- Filters 100 l/min of pool water and holds back all dirt over 0.2 mm.
- A flat PP frame, 3 mm thick, is moulded onto it. The part lies in the plane of the frame's underside.
- Datum: centre of the frame. The reference outline has these corners in one quarter, mirrored to the other three: (150, 58), (122, 98), (82, 124), (47, 134), (47, 107.7), with radii of 30, 60, 60, 11 and 4 mm.
- The frame's windows end 9 mm inside that outline. A skirt under the frame has its inner face 3.4 mm inside it.
- In the middle the windows begin at 150.6 mm diameter. A second skirt there is 140.6 mm across.
- It is rinsed under a hose after each use and sees chlorine and sun.
- One per cleaner, 30,000 a year.

Woven polyester with 180 micron openings meets the 0.2 mm limit, rinses clean and hardly swells in water. At 0.3 mm it lies flat in the parting of the frame's mould. It is cut from the roll on a steel-rule die, since the shape is flat.

The outline only has to give the frame enough to hold and stay off the skirts. In the cooled frame the outer edge lies 4.2 mm inside the reference outline. That buries a band 4.8 mm wide beyond the windows and leaves 0.8 mm to the outer skirt. The hole is 141.6 mm there, which gives a band of 4.5 mm and 0.5 mm of room round the inner skirt. PP doesn't bond to polyester, so the hold comes from melt that goes through the weave along these bands. Cloth that strayed over a skirt would part it from the frame, hence the gaps.

These gaps are those of the cooled frame, and cloth cut to that size would miss them in the mould. PP shrinks by about 1.5%, so the inner skirt is 142.7 mm across there, and a hole of 141.6 mm would leave cloth about 0.55 mm over it all round. The whole shape is therefore cut 1.5% larger. Its hole is 143.7 mm, which clears the skirt by 0.5 mm in the mould, and the frame draws the cloth's edges in with it as it cools. The die must have the same shrinkage allowance as the mould. The model below is the cloth as cut.

The part in build123d (millimetres):

```python
"""Filter mesh, as cut for the frame's mould. Woven polyester, 180 microns"""

import math
from build123d import *

MESH_T = 0.3
FENCE = [(150, 58, 30), (122, 98, 60), (82, 124, 60), (47, 134, 11), (47, 107.7, 4)]  # a quarter of the reference outline: x, y, radius
COLLAR = 130
MOULD_SCALE = 1.015  # the frame's PP shrinks by 1.5%, so the cloth is cut to the size of the mould


def outline(corners, z=0, r=0, grow=0):
    """A closed outline, anticlockwise through corners (x, y) or (x, y, radius), moved outward by grow."""
    points, ends = [complex(*c[:2]) for c in corners], []
    for k, corner in enumerate(corners):
        into, out = (way / abs(way) for way in (points[k] - points[k - 1], points[(k + 1) % len(points)] - points[k]))
        bend = out / into
        half = math.atan2(bend.imag, bend.real) / 2
        middle, side = (into + out) / abs(into + out), math.copysign(1, half)
        tip = points[k] - 1j * middle * grow / math.cos(half)
        radius = corner[2] if len(corner) > 2 else r
        radius = radius and max(radius + side * grow, 0.3)
        back = radius * abs(math.tan(half))
        crest = tip + 1j * middle * side * radius * (1 / math.cos(half) - 1)
        ends.append([Vector(p.real, p.imag, z) for p in (tip - into * back, crest, tip + out * back)])
    edges = []
    for before, (start, crest, end) in zip(ends[-1:] + ends, ends):
        edges.append(Edge.make_line(before[2], start))
        if start != end:
            edges.append(Edge.make_three_point_arc(start, crest, end))
    return Wire(edges)


FENCE_HALF = FENCE + [(-x, y, r) for x, y, r in FENCE[::-1]]
FENCE_LINE = FENCE_HALF + [(-x, -y, r) for x, y, r in FENCE_HALF]
MESH_EDGE, MESH_BORE = -4.2, COLLAR + 11.6  # in the cooled frame

with BuildPart() as mesh:
    with BuildSketch():
        add(Face(outline([(x * MOULD_SCALE, y * MOULD_SCALE, r * MOULD_SCALE) for x, y, r in FENCE_LINE], grow=MESH_EDGE * MOULD_SCALE)))
        Circle(MESH_BORE / 2 * MOULD_SCALE, mode=Mode.SUBTRACT)
    extrude(amount=MESH_T)

result = mesh.part
```
